While it is being assembled, the bridge of a gantry robot stands on two legs, on trestles, until the crane lifts it onto its rails. Each leg has an upper and a lower half. This is the upper one.

It goes between the bridge beam and a step plate. The beam is a 200 × 300 × 8 tube whose flat underside is the datum; the leg sits under its middle. The step plate is 130 mm square and 10 thick, and its top is 170 mm below the datum. Along the beam, a sloping truss member begins 128 mm from the leg's axis.

The bridge with its carriage weighs 1.2 t. With the carriage at one end, one leg carries 7 kN. The legs stay on for life and are painted with the bridge. 24 a year.

A short post under compression and a little bending: I saw it square from S235 tube, 100 × 100 × 5, 170 mm long, and weld it in at both ends.

Strength doesn't settle the section. 7 kN on about 1,840 mm² is under 4 MPa, and as the load lies some 40 mm behind the leg's axis, bending adds about 5 MPa. The welds do: on the 130 mm step plate a 100 mm tube leaves a ledge of 15 mm all round for a fillet, and under the beam it stays well within the flat. It also clears the truss member by 78 mm, enough for a torch.

Beam and plate close the tube, so a 6 mm hole, 40 mm above its lower end, lets hot air out while the last seam is welded.

The legs alone don't keep the bridge upright. Its end carriages and travel drive sit behind the beam, and until the carriage is on, the centre of gravity lies about 70 mm behind the legs' axis. The feet, 130 mm wide like the step plate, reach only 65 mm. So each end carriage must be propped from below at the back before it is let go, and stay propped until the crane holds the bridge.

CAD program (build123d, mm):

```python
"""Bridge leg. z = 0 is its lower end, on the step plate; the beam's underside is at z = 170."""

from math import radians, tan
from build123d import *

VENT = 6  # in every closed weldment
LEG = (100, 100, 5)
LEG_L = 170
WAYS = {"+X": (1, 0, 0), "-X": (-1, 0, 0), "+Y": (0, 1, 0), "-Y": (0, -1, 0), "+Z": (0, 0, 1), "-Z": (0, 0, -1)}
DOWNWARD = (Align.CENTER, Align.CENTER, Align.MAX)
CUT = Mode.SUBTRACT


def at(x=0, y=0, z=0, up="+Z", along=None):
    """A place whose z points up that way and whose x points along."""
    along = along or ("+Y" if up[1] == "X" else "+X")
    return Location(Plane((x, y, z), x_dir=WAYS.get(along, along), z_dir=WAYS.get(up, up)))


def drill(d, spots, depth, up="+Z"):
    """Holes that enter at spots, on a face that looks up that way."""
    with Locations(*[at(*spot, up) for spot in spots]):
        Cylinder(d / 2, depth, align=DOWNWARD, mode=CUT)


def tube(section, length, mitres=(0, 0)):
    """A hollow section along z with outer corners of two walls; mitres lean its ends toward +x."""
    w, h, wall = section
    extra = w if any(mitres) else 0
    with BuildSketch(Plane.XY.offset(-extra), mode=Mode.PRIVATE) as hollow:
        RectangleRounded(w, h, 2 * wall)
        RectangleRounded(w - 2 * wall, h - 2 * wall, wall, mode=CUT)
    extrude(hollow.sketch, amount=length + 2 * extra)
    if extra:
        for z, angle, keep in zip((0, length), mitres, (Keep.TOP, Keep.BOTTOM)):
            split(bisect_by=Plane((0, 0, z), z_dir=(-tan(radians(angle)), 0, 1)), keep=keep)


def vent(section, z):
    drill(VENT, [(0, section[1] / 2, z)], section[2], "+Y")


with BuildPart() as leg:
    tube(LEG, LEG_L)
    vent(LEG, 40)

result = leg.part
```
